This shaft takes a robot's drive from the gearbox to the middle wheel and to two chain sprockets. Positions are along its axis, from the gearbox's inner face, outward positive:

- bearings, 12.72 mm hex bore: 0 to 8 and 104.2 to 112.1
- gear, pitch diameter 61 mm: 20 to 30.8; it must not move inward
- sprockets: 45.4 to 70.8
- wheel: 112.1 to 144.9, then a 1 mm shim; retain it with 0.3 mm of play
- encoder disc, 6.37 mm round bore, in a housing 12 mm deep, inward of 0

Gear, sprockets and wheel have 12.75 mm hex bores; loose spacers fill the gaps. The frame's edge is at 154 mm.

Stall torque is 35 N·m. The wheel, centred at 132, carries up to 900 N. Two shafts a year. The wheel must come off at the trackside.

Hex bores in gear, sprockets and wheel mean no keys, so I start from 12.7 mm hex bar. Bar scatters more than the bores allow; grinding the flats to 12.64 mm leaves 0.08 mm in the bearings and 0.11 mm elsewhere.

C45 steel carries the load. At stall, 35 N·m gives about 88 MPa of shear on the inscribed circle. The wheel's 900 N, 24 mm outboard of the bearing, bends the shaft to about 110 MPa.

Two clip grooves, 10 mm in diameter, replace shoulders. One is just inward of the gear, the other just outside the shim, so neither passes drive torque. The gear's groove still takes bending: tooth load brings it to about 160 MPa at stall, against a yield of some 340. The outer clip releases the wheel.

The inner end is turned to 6.35 mm over 11 mm for the encoder. The whole shaft is 160.9 mm long and stops 4 mm inside the frame's edge.

The model, in FreeCAD:

```python
"""Output shaft. Z runs outward from the encoder tip's end, which lies 10.5 mm inward of the gearbox's inner face.
RAIL_Y, and the places worked out from it, count from the robot's middle."""

import math
import FreeCAD as App
import Part
from FreeCAD import Vector

TUBE = 25.4
PLATE = 6.35
LEAD_IN = 0.5
HEX = 12.7
HEX_FIT = HEX - 0.06  # the shafts' flats are ground or milled to this, so that bought gears, pulleys and bearings slide on
HEX_CORNERS = HEX / math.cos(math.radians(30))
FLANGE = 1.6
CLIP_GROOVE_D = 10
GROOVE = 1.25
SHAFT_END = 3
END_PLAY = 0.3  # in every stack between clips or bearings
RAIL_Y = 280
RAIL_IN, RAIL_OUT = RAIL_Y - TUBE / 2, RAIL_Y + TUBE / 2
WHEEL_W = 25.4
WHEEL_BOSS = 7.35
HUB_Y = RAIL_OUT + PLATE + FLANGE
WHEEL_OUT = HUB_Y + WHEEL_BOSS + WHEEL_W
SPROCKET_L = 12.7
SPROCKET_Y = tuple(RAIL_IN - PLATE - FLANGE - k * SPROCKET_L for k in (1, 2))
SHIM = (21, 15, 1)  # DIN 988; each axle takes the thickness, 0.3 to 1.7, that leaves it its end play
WHEEL_CLIP = WHEEL_OUT + SHIM[2] + END_PLAY
AXLE_OUT = WHEEL_CLIP + GROOVE + SHAFT_END
GEAR_FACE = 9.5
GEAR_BOSS = 1.3
GEAR_L = GEAR_FACE + GEAR_BOSS
BOX_GAP = 2 * (FLANGE + GEAR_L) + GROOVE + END_PLAY
BOX_OUT = SPROCKET_Y[1] - PLATE
BOX_IN = BOX_OUT - PLATE - BOX_GAP
MOTOR_FACE_Y = BOX_IN - PLATE
GEAR_CLIP_Y = BOX_IN + FLANGE + GEAR_L
ENCODER_SHAFT = 6.35
ENCODER_TIP = 11
OUTPUT_IN = MOTOR_FACE_Y + 0.5 - ENCODER_TIP


def hexagon(flats):
    radius = flats / 2 / math.cos(math.radians(30))
    corners = [Vector(radius * math.cos(math.radians(a)), radius * math.sin(math.radians(a)), 0) for a in range(0, 360, 60)]
    return Part.Face(Part.makePolygon(corners + corners[:1]))


def shaft(length, grooves, tip_length):
    """Hex bar along Z from 0, with clip grooves, lead-ins and a round tip for an encoder."""
    small, large = HEX / 2 - LEAD_IN, HEX_CORNERS / 2 + LEAD_IN
    bevel, tip = large - small, ENCODER_SHAFT / 2
    points = [(0, 0), (tip - LEAD_IN, 0), (tip, LEAD_IN), (tip, tip_length), (small, tip_length), (large, tip_length + bevel)]
    for z in grooves:
        points += [(large, z), (CLIP_GROOVE_D / 2, z), (CLIP_GROOVE_D / 2, z + GROOVE), (large, z + GROOVE)]
    points += [(large, length - bevel), (small, length), (0, length), (0, 0)]
    profile = Part.Face(Part.makePolygon([Vector(x, 0, z) for x, z in points]))
    turned = profile.revolve(Vector(0, 0, 0), Vector(0, 0, 1), 360)
    return turned.common(hexagon(HEX_FIT).extrude(Vector(0, 0, length)))


result = shaft(AXLE_OUT - OUTPUT_IN, (GEAR_CLIP_Y - OUTPUT_IN, WHEEL_CLIP - OUTPUT_IN), ENCODER_TIP)
Part.show(result)
```
